The snow blower's black plastic chute gets a strip in the machine's signal colour down the middle of its back.

Heights count from the top of the collar at the chute's foot. At height u the back has leaned forward by 0.19u + 0.00078u² mm. Across, it is nearly round at the foot: 20 mm up, only the middle 8 mm is flat, and beyond that it curves away with a radius of 50 mm. Toward the top it flattens, to 45 mm of flat at 236 mm.

The spring bracket begins at about 260 mm, so stay between that and the collar. The strip carries no load, but it sees sun, frost and the scrape of ice, and must not peel off. One per machine, 3,000 a year.

A flat strip would have to be forced onto a back that curves both ways, and would pull at its glue. This one is moulded to the chute's own surface, with 0.1 mm left for the glue, and so lies on it without tension.

It is ASA, coloured through, so scratches from ice don't show another colour and the sun doesn't fade it quickly. The thickness is 2.1 mm measured level; square to the leaning back that makes 2.05 mm at the foot and 1.8 mm at the top.

The strip is 34 mm wide and runs from 20 to 236 mm above the collar, clear of the collar below and the bracket above. At the foot its edges bend back by nearly 2 mm to follow the round. The top narrows to 16 mm, and all corners are rounded by 3 or 6 mm, which leaves no sharp tip where peeling could start.

CAD program (build123d, mm):

```python
"""Chute trim. The top of the collar is at z = 352, and the chute's back faces -x."""

import math
from functools import cache
from build123d import *

BOND = 0.1  # glue line
COLLAR_TOP = 352
CHUTE_R = 60
CHUTE_STRAIGHT = 600
CHUTE_LEAN = 60
CHUTE_TRIM = [(-17, 372, 3), (17, 372, 3), (17, 570, 6), (8, 588, 3), (-8, 588, 3), (-17, 570, 6)]
ADD, CUT, KEEP = Mode.ADD, Mode.SUBTRACT, Mode.INTERSECT
WAY = {"x": Vector(1, 0, 0), "y": Vector(0, 1, 0), "z": Vector(0, 0, 1)}


def tan(degrees):
    return math.tan(math.radians(degrees))


def spot(axis, level, p):
    return Vector(*{"x": (level, p[0], p[1]), "y": (p[0], level, p[1]), "z": (p[0], p[1], level)}[axis])


def bends_of(corners):
    """Each corner with the directions in and out, the angle turned there, and its radius."""
    points = [Vector(*p[:2]) for p in corners]
    for k, p in enumerate(points):
        a, b = (p - points[k - 1]).normalized(), (points[(k + 1) % len(points)] - p).normalized()
        yield p, a, b, math.atan2(a.cross(b).Z, a.dot(b)), corners[k][2] if len(corners[k]) > 2 else 0


def inset(corners, by):
    """The outline moved inward."""
    hand = math.copysign(1, sum(turn for *_, turn, _ in bends_of(corners)))
    out = []
    for p, a, b, turn, r in bends_of(corners):
        q = p + Vector(-a.Y - b.Y, a.X + b.X) * (hand * by / (1 + a.dot(b)))
        out.append((q.X, q.Y, r and max(r - by * math.copysign(1, turn * hand), 0.4)))
    return out


def outline(axis, level, corners):
    """A sketch face from corners."""
    arcs = []
    for p, a, b, turn, r in bends_of(corners):
        reach = r * abs(math.tan(turn / 2))
        middle = p + (b - a).normalized() * (r / math.cos(turn / 2) - r) if reach else p
        arcs.append([spot(axis, level, tuple(q)) for q in (p - a * reach, middle, p + b * reach)])
    edges = []
    for arc, after in zip(arcs, arcs[1:] + arcs[:1]):
        if (arc[2] - arc[0]).length > 1e-6:
            edges.append(Edge.make_three_point_arc(*arc))
        if (after[0] - arc[2]).length > 1e-6:
            edges.append(Edge.make_line(arc[2], after[0]))
    return Face(Wire(edges))


def prism(axis, start, end, corners, draft=0):
    """An outline extruded from start to end; with draft (degrees) it narrows on the way."""
    face = outline(axis, start, corners)
    if not draft:
        return Solid.extrude(face, WAY[axis] * (end - start))
    loft = Solid.make_loft([face.outer_wire(), outline(axis, end, inset(corners, abs(end - start) * tan(draft))).outer_wire()], True)
    flat = lambda side: side.geom_type == GeomType.BSPLINE and side.is_planar
    return Solid(Shell([Face(Wire.make_polygon([edge @ 0 for edge in side.outer_wire().order_edges()])) if flat(side) else side for side in loft.faces()]))


def pad(axis, start, end, corners, draft=0, mode=ADD):
    add(prism(axis, start, end, corners, draft), mode=mode)


def patch(body, outer, inner, region):
    """The part of a skin, between two depths, that lies in a region."""
    add(region)
    add(body(outer), mode=KEEP)
    add(body(inner), mode=CUT)


def chute_back(z):
    """The x of the chute's back at a height: -60 at the foot, and more as it leans forward."""
    up = min(max(z - COLLAR_TOP, 0), CHUTE_STRAIGHT - COLLAR_TOP)
    return -CHUTE_R + 0.19 * up + 0.00078 * up * up + max(z - CHUTE_STRAIGHT, 0) / tan(CHUTE_LEAN)


def chute_section(z, depth, reach=180):
    """Round at the foot, a flat back with bevels at the top."""
    f = min(max(z - COLLAR_TOP, 0) / (CHUTE_STRAIGHT - COLLAR_TOP), 1)
    back, side, r = chute_back(z), CHUTE_R - 2 * f, 54 - 44 * f
    half = [(back + reach + 2 * depth, side + 2), (back + 35 - 3 * f, side - 0.4, r), (back, 25 + 3 * f, r)]
    return inset([*half, *[(x, -y, *rest) for x, y, *rest in half[::-1]]], depth)


@cache
def chute_body(depth):
    levels = [COLLAR_TOP + (CHUTE_STRAIGHT - COLLAR_TOP) * k / 5 for k in range(6)]
    with BuildPart() as chute:
        pad("z", 290, COLLAR_TOP, chute_section(COLLAR_TOP, depth))
        add(Solid.make_loft([outline("z", z, chute_section(z, depth)).outer_wire() for z in levels]))
        add(Solid.extrude(outline("z", CHUTE_STRAIGHT, chute_section(CHUTE_STRAIGHT, depth)), (80 / tan(CHUTE_LEAN), 0, 80)))
    return chute.part


with BuildPart() as trim:
    patch(chute_body, -2.2, -BOND, prism("x", -80, 60, CHUTE_TRIM))

result = trim.part
```
